The upper half of a small WiFi camera's case hangs from a toy quadcopter's battery door and closes on a lower half at a flat seam; 100,000 are needed a year. From the craft's middle, at the seam's height, the door's flat underside is 9 mm up, with two 5.2 mm cups that reach 1.4 mm below it, 12.5 mm forward and 19 mm back, and a 1.4 mm screw in each that ends 3.7 mm above the seam. On the right, 12.55 mm from the middle, a rib of the door's latch hangs 5 mm below the underside. A 19 x 31 x 0.8 mm circuit board lies on the seam with holes 5.5 mm forward and 12.5 mm back for the lower half's 1.4 mm screws, which end 4 mm above the seam, a 12 mm lens tube looks out forward, 10 degrees down, its axis crossing the seam 22.8 mm forward, with 2 mm ears on the seam 17.9 mm forward, and three 0.7 mm leads leave on the left, 13 mm back.

This half has to hang the camera and clamp what lies in it, with few screws and no fitting work. It is injection moulded in ABS with 1.1 mm walls and parted at the seam.

Two recesses of 5.4 mm fit over the door's cups, so these locate the camera and the screws only pull. Below each recess a boss gives its screw 3.9 mm of thread. Two more bosses end 0.8 mm above the seam and press the circuit board down when the lower half is screwed on.

The same screws grip the lens tube. The collar is bored 12.3 mm, with two small ridges that the tube crushes by 0.1 mm, and cradles of 1.9 mm pinch its 2 mm ears. That takes out play without tight tolerances.

A notch 0.3 mm deep, matched in the lower half, squeezes the 0.7 mm leads and takes the pull off their joints.

The part in FreeCAD (millimetres):

```python
"""Camera top. The seam is at z = 22, so the origin lies 22 mm below the brief's datum; -y is forward and +x is left."""

import math
import FreeCAD as App
import Part
from FreeCAD import Vector

BELLY = 31
DRAFT = 0.8
CRUSH = 0.2
SCREW_L = 5
PILOT_D = 1.1
BOSS_D = 3.1
SLIP = 0.2
CASE_W, CASE_FRONT, CASE_REAR, CASE_BOTTOM, CASE_SEAM, CASE_CORNER_R, CASE_BELLY_R, CASE_TOP_R = 25, -21.8, 25, 12.4, 22, 5.5, 4.5, 2
COLLAR_D, COLLAR_FRONT, LENS_TILT = 15.6, -23.8, 10
BEZEL_D = 12
BEZEL_Y = -22.8
BEZEL_AHEAD = 4.4
BEZEL_BEHIND = 6.2
EAR_D = 2
EAR_REACH = 8.8
EAR_BACK = 4.8
WIFI = (19, 31, 0.8)
CASE_SCREWS = (-5.5, 12.5)
MOUNT_SCREWS = (-12.5, 19)
CUP_D, CUP_H, CRADLE_T = 5.2, 1.4, 1.2
COLLAR_PLAY = 0.3
COLLAR_RIB_ANGLE = 40
MOUNT_SEAT = BELLY - CUP_H + 1.1
CASE_WALL = 1.1
CASE_LEAD_Y = 13
LEAD_GRIP = (2.6, 0.6)


def post(x, y, d, tip, root, draft=DRAFT):
    """A boss, peg or cored hole: d across at its tip, and wider toward its root."""
    height = abs(root - tip)
    wide = d / 2 + height * math.tan(math.radians(draft))
    base, way = Vector(x, y, tip), Vector(0, 0, 1 if root > tip else -1)
    return Part.makeCone(d / 2, wide, height, base, way) if draft else Part.makeCylinder(d / 2, height, base, way)


def rib(x0, x1, y0, y1, tip, root, draft=DRAFT):
    """A rib or pocket of that plan at its tip, and wider toward its root."""
    x0, x1 = sorted((x0, x1))
    more = abs(root - tip) * math.tan(math.radians(draft))
    sections = []
    for z, m in ((tip, 0), (root, more)):
        corners = [(x0 - m, y0 - m), (x1 + m, y0 - m), (x1 + m, y1 + m), (x0 - m, y1 + m), (x0 - m, y0 - m)]
        sections.append(Part.makePolygon([Vector(x, y, z) for x, y in corners]))
    return Part.makeLoft(sections, True, True)


def rod(start, way, d, length):
    return Part.makeCylinder(d / 2, length, start, way)


def turned(profile):
    """The solid of revolution about z inside a profile of (radius, z)."""
    outline = [(0, profile[0][1]), *profile, (0, profile[-1][1]), (0, profile[0][1])]
    face = Part.Face(Part.makePolygon([Vector(r, 0, z) for r, z in outline]))
    return face.revolve(Vector(0, 0, 0), Vector(0, 0, 1), 360)


def case_plan(inset, z):
    """The case's rounded outline at height z, drawn in by inset."""
    r = CASE_CORNER_R - inset
    x = CASE_W / 2 - CASE_CORNER_R
    front, rear = CASE_FRONT + CASE_CORNER_R, CASE_REAR - CASE_CORNER_R
    centres = [(x, rear), (-x, rear), (-x, front), (x, front)]
    arcs = [Part.makeCircle(r, Vector(cx, cy, z), Vector(0, 0, 1), 90 * i, 90 * i + 90) for i, (cx, cy) in enumerate(centres)]
    edges = []
    for arc, following in zip(arcs, arcs[1:] + arcs[:1]):
        edges += [arc, Part.makeLine(arc.valueAt(arc.LastParameter), following.valueAt(following.FirstParameter))]
    return Part.Wire(edges)


BEZEL_PLACE = App.Placement(Vector(0, BEZEL_Y, CASE_SEAM), App.Rotation(Vector(1, 0, 0), 90 + LENS_TILT))
EAR_DROP = EAR_BACK * math.tan(math.radians(LENS_TILT))  # puts the ears on the seam
BEZEL_TAPER = 0.1  # from the ears to the front
BEZEL_R_AT_COLLAR = BEZEL_D / 2 - BEZEL_TAPER * EAR_BACK / (EAR_BACK + BEZEL_AHEAD)
EAR_AT = BEZEL_PLACE.multVec(Vector(0, -EAR_DROP, -EAR_BACK))


def case_form(side, inset=0):
    """The camera's outside above (1) or below (-1) its seam, or, inset, the room in it."""
    end, r = (BELLY - inset, CASE_TOP_R - inset) if side > 0 else (CASE_BOTTOM + inset, CASE_BELLY_R - inset)
    taper = abs(end - CASE_SEAM) * math.tan(math.radians(2))
    body = Part.makeLoft([case_plan(inset, CASE_SEAM), case_plan(inset + taper, end)], True, True)
    body = body.makeFillet(r, [e for e in body.Edges if abs(e.CenterOfMass.z - end) < 1e-4])

    nose = COLLAR_FRONT + 2 * inset
    collar = turned([(1, 0), (COLLAR_D / 2 - inset - 0.4, 0.2), (COLLAR_D / 2 - inset, 0.7), (COLLAR_D / 2 - inset, 8)])
    place = App.Placement(Vector(0, nose, CASE_SEAM), App.Rotation(Vector(1, 0, 0), -90))
    keep = Part.makeBox(40, 40, 20, Vector(-20, -40, CASE_SEAM if side > 0 else CASE_SEAM - 20))
    collar = collar.transformed(place.toMatrix()).common(keep)
    return body.fuse(collar).removeSplitter()


def case_half(side):
    """What the two halves share: the wall, the collar with its crush ribs, the cradles that pinch the bezel's ears and the notch that grips the leads."""
    floor, cheek = (BELLY - CASE_WALL / 2 if side > 0 else CASE_BOTTOM + CASE_WALL / 2), (BEZEL_D + COLLAR_PLAY) / 2
    room = case_form(side, CASE_WALL)
    for s in (1, -1):
        room = room.cut(rib(s * cheek, s * (cheek + CRADLE_T), EAR_AT.y - 2.4, EAR_AT.y + 2.4, CASE_SEAM, floor))

    bore = rod(Vector(0, 0, -BEZEL_BEHIND), Vector(0, 0, 1), BEZEL_D + COLLAR_PLAY, 10)
    ridge = BEZEL_R_AT_COLLAR - CRUSH / 2
    corners = [(ridge, 0), (ridge + 1, -1.1), (ridge + 1, 1.1), (ridge, 0)]
    crush_rib = Part.Face(Part.makePolygon([Vector(x, y, -BEZEL_BEHIND) for x, y in corners])).extrude(Vector(0, 0, 10))
    for s in (1, -1):
        bore = bore.cut(crush_rib.rotated(Vector(0, 0, 0), Vector(0, 0, 1), side * 90 + s * COLLAR_RIB_ANGLE))

    half = case_form(side).cut(room)
    half = half.cut(bore.transformed(BEZEL_PLACE.toMatrix()))
    half = half.cut(rod(EAR_AT + Vector(-EAR_REACH, 0, 0), Vector(1, 0, 0), EAR_D - CRUSH / 2, 2 * EAR_REACH))
    grip_w, grip_h = LEAD_GRIP
    half = half.cut(Part.makeBox(4, grip_w, grip_h, Vector(CASE_W / 2 - 2, CASE_LEAD_Y - grip_w / 2, CASE_SEAM - grip_h / 2)))
    return half.removeSplitter()


top = case_half(1)
bosses = [post(0, y, BOSS_D, CASE_SEAM + WIFI[2], BELLY - CASE_WALL / 2) for y in CASE_SCREWS]
bosses += [post(0, y, CUP_D + SLIP + 2 * CASE_WALL, BELLY - CUP_H - CASE_WALL, BELLY - CASE_WALL / 2) for y in MOUNT_SCREWS]
bosses += [post(0, y, BOSS_D, MOUNT_SEAT - SCREW_L, BELLY - CUP_H) for y in MOUNT_SCREWS]
for boss in bosses:
    top = top.fuse(boss).removeSplitter()

holes = [post(0, y, CUP_D + SLIP, BELLY - CUP_H, BELLY) for y in MOUNT_SCREWS]
holes += [post(0, y, PILOT_D, BELLY - 2, CASE_SEAM, 0) for y in CASE_SCREWS]
holes += [post(0, y, PILOT_D, MOUNT_SEAT - SCREW_L, BELLY, 0) for y in MOUNT_SCREWS]
for hole in holes:
    top = top.cut(hole)

result = top.removeSplitter()
Part.show(result)
```
